The carriage of a cable-stripping machine is driven by a ball screw that runs beneath it. This part ties the screw's nut to the carriage plate.

- Nut: body 28 mm across and 40 mm long, pointing forward from its flange; flange 48 mm wide and 40 mm high, with six M5 screws on a 38 mm circle, at 0, 45, 135, 180, 225 and 315 degrees from the horizontal.
- Carriage plate: its flat underside lies 36 mm above the screw's axis and must stay parallel to it, or the nut binds.
- Thrust along the screw: up to 4300 N either way, at the motor's peak.
- Room, from the flange's seat and the axis: the screw's front bearing block comes to 43 mm ahead of the seat at the end of travel, with the end buffer squeezed; the machine bed lies 36 mm below the axis; guide blocks stand 68 mm to each side.
- Travel 220 mm at 250 mm/s, indoors.
- Quantity: 150 a year.

A plain block does this job: 56 mm wide, 40 mm long and 60 mm high, milled from 6061. The nut's bore, its flange face and the top are cut in one set-up, so the screw runs parallel to the carriage plate.

The block is as long as the nut's body, which is therefore held over its whole 40 mm, and 3 mm remain to the front bearing block at the end of travel. The underside stays 12 mm above the bed.

The thrust acts 36 mm below the plate and tries to tip the block. Four M6 screws in the top hold it, in two rows 24 mm apart. The far row is 32 mm from the tipping edge: 4300 N x 36/32 = 4.8 kN, or 2.4 kN a screw, which an M6 carries. Their holes are 16 mm deep and end 4 mm above the nut's upper M5 threads.

The model, in FreeCAD:

```python
"""Nut housing."""

import math
import FreeCAD as App
import Part
from FreeCAD import Vector

PITCH = {3: 0.5, 4: 0.7, 5: 0.8, 6: 1, 8: 1.25, 10: 1.5}
LEAD_IN = 0.4
CAB_Z1 = 708
BED_T = 18
BED_SEAT_H = 2
BED_Z0 = CAB_Z1 + BED_SEAT_H
BED_Z = BED_Z0 + BED_T
BLOCK_H = 30
RISER_H = 42
SCREW_H = 36
NUT_S0 = 520
NUT_S1 = 560
NUT_BORE = 28
NUT_CIRCLE = 38
NUT_THREAD = 12
NUT_HOLES = [(NUT_CIRCLE / 2 * math.cos(a), NUT_CIRCLE / 2 * math.sin(a)) for a in map(math.radians, (0, 45, 135, 180, 225, 315))]
PLATE_Z0 = BED_Z + BLOCK_H + RISER_H
NUT_HOUSING_SCREWS = [(s * 20, y) for s in (-1, 1) for y in (NUT_S0 + 8, NUT_S1 - 8)]
DOWN = Vector(0, 0, -1)
FRONT = Vector(0, -1, 0)


def block(x0, x1, y0, y1, z0, z1):
    return Part.makeBox(x1 - x0, y1 - y0, z1 - z0, Vector(x0, y0, z0))


def holes(shape, points, way, d, depth):
    return shape.cut([Part.makeCylinder(d / 2, depth, p, way) for p in points])


def bored(shape, points, way, d, depth):
    """Seats, with a lead-in."""
    shape = holes(shape, points, way, d, depth)
    return shape.cut([Part.makeCone(d / 2 + LEAD_IN, d / 2, LEAD_IN, p, way) for p in points])


def tapped(shape, points, way, m, depth):
    """Blind threads, drilled three pitches deeper."""
    shape = holes(shape, points, way, m, depth)
    return holes(shape, points, way, round(m - PITCH[m] + 0.01, 1), depth + 3 * PITCH[m])


top = PLATE_Z0 - BED_Z - SCREW_H
housing = block(-28, 28, NUT_S0 - NUT_S1, 0, -24, top)
housing = bored(housing, [Vector(0, 0, 0)], FRONT, NUT_BORE, NUT_S1 - NUT_S0)  # for the nut's body
housing = tapped(housing, [Vector(x, 0, z) for x, z in NUT_HOLES], FRONT, 5, NUT_THREAD)
housing = tapped(housing, [Vector(x, y - NUT_S1, top) for x, y in NUT_HOUSING_SCREWS], DOWN, 6, 13)

result = housing
Part.show(result)
```
